- Seals the outlet side of a ball valve that throttles a rocket's propellant, and carries the ball.
- Datum: the ball's centre, along the flow.
- Ball: polished stainless steel, 25 mm, with a 12.5 mm bore. The stem's slot in its top is 5 mm wide, with its floor 8 mm from the flow's axis, and runs along the flow when the valve is shut. It floats, and is turned by a stem that needs it on centre.
- Valve bore: 27 mm. A screwed-in end piece, with a 12.5 mm passage, backs the seat at 14.5 mm.
- A spring on the inlet side presses the ball this way with 110 N; shut, 24 bar adds to that.
- One valve holds liquid oxygen at −183 °C, the other isopropyl alcohol.
- Available turning torque: 10 N m.
- Two a year.

It must seal at −183 °C, slide with little friction and be safe in oxygen. PTFE does all three, and a ring this size is quickly turned from rod.

The front is a hollow sphere of 12.47 mm radius, 0.03 mm smaller than the ball, so the ball presses itself in. Warm, it touches from radius 6.5 to 7.84 mm: about 60 mm², seen along the flow. Shut at 24 bar, the ball pushes with some 460 N plus the spring's 110, which is 9.5 MPa on the PTFE; as a valve seat backed by metal, it bears some 15. The face slopes, so it bears about 700 N square to itself. At a friction of 0.1 and a mean lever of 11 mm that takes 0.8 N m to turn, and the inlet's seat adds 0.2: roughly 1 N m, well within 10.

The cold of the oxygen valve sets the front, 9.7 mm from the ball's centre. At −183 °C PTFE has shrunk by about 2% and the steel ball by 0.3%, so the hollow is 0.24 mm too small in radius and the ball bears near the rim. With the front at 7.5 mm that would be at radius 9.8 mm, where the slot breaks the ring and oxygen could leak. With the front at 9.7 mm the rim lies at radius 7.7 mm in the cold, below the slot's floor at 8, so the ring is whole. The alcohol valve takes the same seat, so the two can't be mixed up. The ball pushes on it with about 560 N; PTFE yields only at some 100 MPa in that cold, so a ring 0.12 mm wide carries it.

The 13 mm bore stays 0.25 mm clear of the flow all round, and the outside is 26.9 mm for the 27 mm bore. The back is faced to size last, because its distance from the sphere puts the ball under the stem.

CAD program (CadQuery, mm):

```python
"""Throttle seat. The outlet's seat, which seals. Its back is faced to bring the ball under the stem."""

import cadquery as cq

FEED_BORE = 12.5
BODY_BORE = 27
VALVE_BALL = 25
VALVE_SEAT = (9.7, 14.5)  # front and back, from the ball's centre; the front keeps the rim below the floor of the stem's slot
SEAT_PRELOAD = 0.03

back = VALVE_SEAT[1]

seat = (
    cq.Workplane("XY", origin=(0, 0, VALVE_SEAT[0]))
    .circle(BODY_BORE / 2 - 0.05)
    .circle(FEED_BORE / 2 + 0.25)
    .extrude(back - VALVE_SEAT[0])
    .cut(cq.Workplane("XY").sphere(VALVE_BALL / 2 - SEAT_PRELOAD))
)

result = seat
```
